280 of these sheets make the 140 mm long stator core of a ten-pole servo motor, so 1.4 million are needed a year. The core is shrunk into an aluminium housing bored to 165.00 mm and must still grip with the housing at 100 °C and the core at 110 °C. Inside it turns a rotor of 98.2 mm, with a running gap of 0.9 mm. Twelve coils are wound in place, one round each tooth, by a needle 2.6 mm thick that enters through the slots' mouths. A tooth carries about 2.3 mWb at up to 250 Hz, and half of it returns each way round the rim. The end insulators have three 2.7 mm pegs at radius 77 mm, 120° apart and each behind a tooth. Winding fixtures need one angular mark.

Flux that alternates at 250 Hz calls for thin, coated electrical steel: M400-50A at 0.5 mm. At 1.4 million a year, a progressive die punches it.

The outside is 165.25 mm. Of that 0.25 mm of shrink, unequal expansion takes about 0.13 mm when hot, and 0.12 mm still grips. The bore is 100 mm for the 0.9 mm gap.

Teeth are parallel, 14 mm wide: 2.3 mWb over 14 x 140 mm is 1.2 T. The rim is 7.1 mm at its thinnest, behind the middle of a slot, and carries half the flux at the same 1.2 T. Neither is near saturation.

The slots' mouths are 4 mm, which leaves the needle 0.7 mm on each side to the bare iron. The three 3.2 mm peg holes lie behind teeth, where the iron is deepest. A single notch in the rim, 4 mm wide, clocks the stack on its fixtures.

The model, in build123d:

```python
"""Stator lamination."""

from math import cos, radians, sin
from build123d import *

STATOR_BORE = 165
STATOR_SHEET = 0.5
SLOTS = 12
SLOT_PITCH = 360 / SLOTS
SHRINK = 0.25  # 0.12 of it is left with the housing at 100 C and the stack at 110 C
STATOR_D, STATOR_ID = STATOR_BORE + SHRINK, 100
TOOTH_W, TOOTH_FROM, YOKE_AT, SHOE_AT, SLOT_MOUTH, SLOT_R = 14, 53.6, 73, 52, 4, 1
NOTCH_W, NOTCH_DEPTH = 4, 2  # clocks the stack on the stacking and winding fixtures
PEG_R = 77
PEG_HOLE = 3.2


def polar(radius, angle):
    return radius * cos(radians(angle)), radius * sin(radians(angle))


def turn(point, angle):
    c, s = polar(1, angle)
    return point[0] * c - point[1] * s, point[0] * s + point[1] * c


def around(radius, count, first=0):
    return [polar(radius, first + k * 360 / count) for k in range(count)]


def figure(corners, plane=Plane.XY):
    """A face through corners (x, y) or (x, y, fillet radius)."""
    with BuildSketch(plane) as sketch:
        with BuildLine():
            FilletPolyline(*[c[:2] for c in corners], radius=[c[2] if len(c) > 2 else 0 for c in corners], close=True)
        make_face()
    return sketch.sketch


PEGS = around(PEG_R, 3, 30)


def slot_outline():
    """A slot about the x axis, from its mouth round to its mouth."""
    half = [(STATOR_ID / 2 - 2, -SLOT_MOUTH / 2), (SHOE_AT, -SLOT_MOUTH / 2),
            (*turn((TOOTH_FROM, TOOTH_W / 2), -SLOT_PITCH / 2), SLOT_R), (*turn((YOKE_AT, TOOTH_W / 2), -SLOT_PITCH / 2), SLOT_R)]
    return [*half, (YOKE_AT / cos(radians(SLOT_PITCH / 2)), 0, SLOT_R), *[(x, -y, *r) for x, y, *r in reversed(half)]]


slot = figure(slot_outline())
with BuildPart() as part:
    with BuildSketch():
        Circle(STATOR_D / 2)
        Circle(STATOR_ID / 2, mode=Mode.SUBTRACT)
        with PolarLocations(0, SLOTS, SLOT_PITCH / 2):
            add(slot, mode=Mode.SUBTRACT)
        with Locations((0, STATOR_BORE / 2)):
            Rectangle(NOTCH_W, 2 * NOTCH_DEPTH, mode=Mode.SUBTRACT)
        with Locations(*PEGS):
            Circle(PEG_HOLE / 2, mode=Mode.SUBTRACT)
    extrude(amount=STATOR_SHEET)

result = part.part
```
